- Holds a tap board against the front of a high-voltage transformer coil while its screws are tightened to 25 N·m.
- Datum: the coil's axis and the board's mid-height. The coil's radius is 258 mm. The board is 170 mm wide and 80 mm high, and its face is 270 mm from the axis.
- Two rows of live tap leads, 4 mm thick, lie on the board. The rows end 9 mm above and 9 mm below mid-height.
- A copper link lies across the leads, from one row to the other. It is moved by hand to any of five places, only with the supply off, and must bear on the leads alone.
- The coil surrounds a core leg: a closed metal loop would see 14.7 V.
- The winding can near 210 °C in an overload.
- Three per transformer, 300 a year.

The only free path across the board is the 18 mm strip between the two rows of leads. The band is 15 mm wide and runs there with 1.5 mm to spare on each side.

It goes right round the coil, so the pull on the board needs no anchor in the winding. From the board's edges it runs straight to the coil and meets it as a tangent.

It is glass tape, wound on and set hard with the coil's resin. Metal would lie close to live leads, and would also close a turn round the core leg with 14.7 V in it.

The tape builds up to 2 mm. The link rests on leads 4 mm thick, so it passes 2 mm above the band and can be moved without touching it. A band as thick as the leads would take part of the link's pressure away from the contacts.

The part in build123d (millimetres):

```python
"""Tap band. Resin-glass tape round the coil; it runs over the board, here at +y, between the two rows of leads."""

from math import acos, atan2, cos, degrees, hypot, radians, sin
from build123d import *

BAND_T = 2
DUCT = 16
TUBE_R = 125
BARRIER_WALL = 3
LV_BUILD, HV_LAYER_BUILD = 8, 8
LAYER_PAPER_T = 2
TAP_BOARD = TAP_BOARD_W, TAP_BOARD_H, TAP_BOARD_T = 170, 80, 12
TAP_BAND_W = 15
LV_BORES = [TUBE_R + k * (LV_BUILD + DUCT) for k in range(3)]
LV_R = LV_BORES[-1] + LV_BUILD
BARRIER_R = LV_R + DUCT + BARRIER_WALL
HV_BORE = BARRIER_R + DUCT
HV_INNER_BUILD = 2 * HV_LAYER_BUILD + LAYER_PAPER_T
HV_R = HV_BORE + HV_INNER_BUILD + DUCT + HV_LAYER_BUILD


def flatted(radius, flat, angle, corner=0):
    """A turn that leaves its circle at an angle each side of +y and runs over a flat at y = flat."""
    a = radians(angle)
    half = (radius - flat * cos(a)) / sin(a)
    with BuildSketch(mode=Mode.PRIVATE) as turn:
        with BuildLine():
            arc = CenterArc((0, 0), radius, 90 + angle, 360 - 2 * angle)
            Polyline(arc @ 1, (half, flat), (-half, flat), arc @ 0)
        make_face()
        if corner:
            fillet(turn.vertices().group_by(Axis.Y)[-1], corner)
    return turn.sketch


half, face = TAP_BOARD_W / 2, HV_R + TAP_BOARD_T
eye = flatted(HV_R, face, degrees(atan2(half, face) + acos(HV_R / hypot(half, face))))
with BuildPart() as part:
    with BuildSketch():
        add(eye)
        offset(amount=BAND_T)
        add(eye, mode=Mode.SUBTRACT)
    extrude(amount=TAP_BAND_W / 2, both=True)

result = part.part
```
